- Sits between a drone's power board and the aluminium tube above it, and keeps the live solder side away from the metal.
- Board: 104 × 48 mm with 3 mm corners. Datum: its centre. Two M3 bolts at x = ±19, y = 0 pass through board, guard and tube.
- Soldered wire holes reach 48.1 mm from the centre in x and 19.6 mm in y. Wire ends stand up to 2.5 mm off the board.
- Two battery leads, 5.4 mm thick, leave side by side beyond the board's edge at y = -24. They must be held so that a snag of 20 N doesn't reach their solder joints.
- Bears full battery voltage, outdoors in dry weather.
- Needed: two a year.

The piece has to insulate, stand off and hold a cable, so I make it from one 6 mm polycarbonate sheet, milled from one side. A pocket 3.5 mm deep clears the 2.5 mm wire ends and leaves a 2.5 mm floor against the tube. The rim is only 2 mm wide, because the outer wire holes come within 4 mm of the board's edge. Two 7 mm bosses take the bolts' clamping force, so the floor isn't bent.

Beyond the board a tongue 28 mm wide runs out 36 mm at full thickness. The leads are laced through its slot, 11.2 × 5.6 mm, which just takes the pair. The slot alone doesn't hold them: it is 0.2 mm wider than a lead is thick, so a tug would draw them through to their solder joints. So once they are laced and soldered, a cable tie 3.6 mm wide and 1 mm thick is pulled tight round both leads, close against the slot on the board's side, with a little slack left between tie and joints. With the tie the pair is 7.4 mm thick and can't pass the 5.6 mm slot. A tug then ends in the tongue. At the pocket's edge, 20 N on a 29 mm lever bends a floor 2.5 mm thick. Even if only the tongue's own width works, that is 20 MPa. Generous radii where the tongue meets the edge keep a crack from starting there.

The part in build123d (millimetres):

```python
"""Board guard. Shuts in the power board's solder side. The battery leads are laced through its tongue, which takes their pull by a cable tie round them and keeps them off the frame. Drawn upside down: z = 0 is the face against the tube, and the board lies on z = 6."""

from build123d import *

THICK = 6
M3_HOLE = 3.2
BOX_H = 30
BOX_FLOOR = 2.5
POWER_BOARD, POWER_CORNER, POWER_BOLTS = (104, 48, 1.6), 3, 38
GUARD_RIM, GUARD_BOSS, TONGUE, TONGUE_SLOT, TONGUE_SLOT_Y = 2, 7, (28, 36), (11.2, 5.6), -51
SIDES = (-1, 1)


def both(*distances):
    return [way * distance for distance in distances for way in SIDES]


def holes(points, d=M3_HOLE):
    """Through holes in the part that is being built."""
    with Locations([(x, y, 0) for x, y in points]):
        Cylinder(d / 2, 4 * BOX_H, mode=Mode.SUBTRACT)


def rounded_polygon(corners):
    """corners: (x, y, radius)."""
    with BuildSketch(mode=Mode.PRIVATE) as outline:
        area = sum(a[0] * b[1] - a[1] * b[0] for a, b in zip(corners, corners[1:] + corners[:1]))
        Polygon(*[c[:2] for c in (corners if area > 0 else corners[::-1])], align=None)
        for x, y, radius in corners:
            fillet(outline.vertices().sort_by_distance((x, y, 0))[0], radius)
    return outline.sketch


x, y = POWER_BOARD[0] / 2, POWER_BOARD[1] / 2
half = [(x, y, POWER_CORNER), (x, -y, POWER_CORNER), (TONGUE[0] / 2, -y, 6), (TONGUE[0] / 2, -y - TONGUE[1], 8)]
bolts = [(a, 0) for a in both(POWER_BOLTS / 2)]
with BuildPart() as part:
    extrude(rounded_polygon(half + [(-a, b, r) for a, b, r in half[::-1]]), THICK)
    with BuildSketch(Plane.XY.offset(BOX_FLOOR)):
        RectangleRounded(2 * (x - GUARD_RIM), 2 * (y - GUARD_RIM), 3.5)
        with Locations(bolts):
            Circle(GUARD_BOSS / 2, mode=Mode.SUBTRACT)
    extrude(amount=THICK, mode=Mode.SUBTRACT)
    with BuildSketch():
        with Locations((0, TONGUE_SLOT_Y)):
            SlotOverall(*TONGUE_SLOT)  # passes both leads, but not the cable tie round them
    extrude(amount=THICK, mode=Mode.SUBTRACT)
    holes(bolts)

result = part.part
```
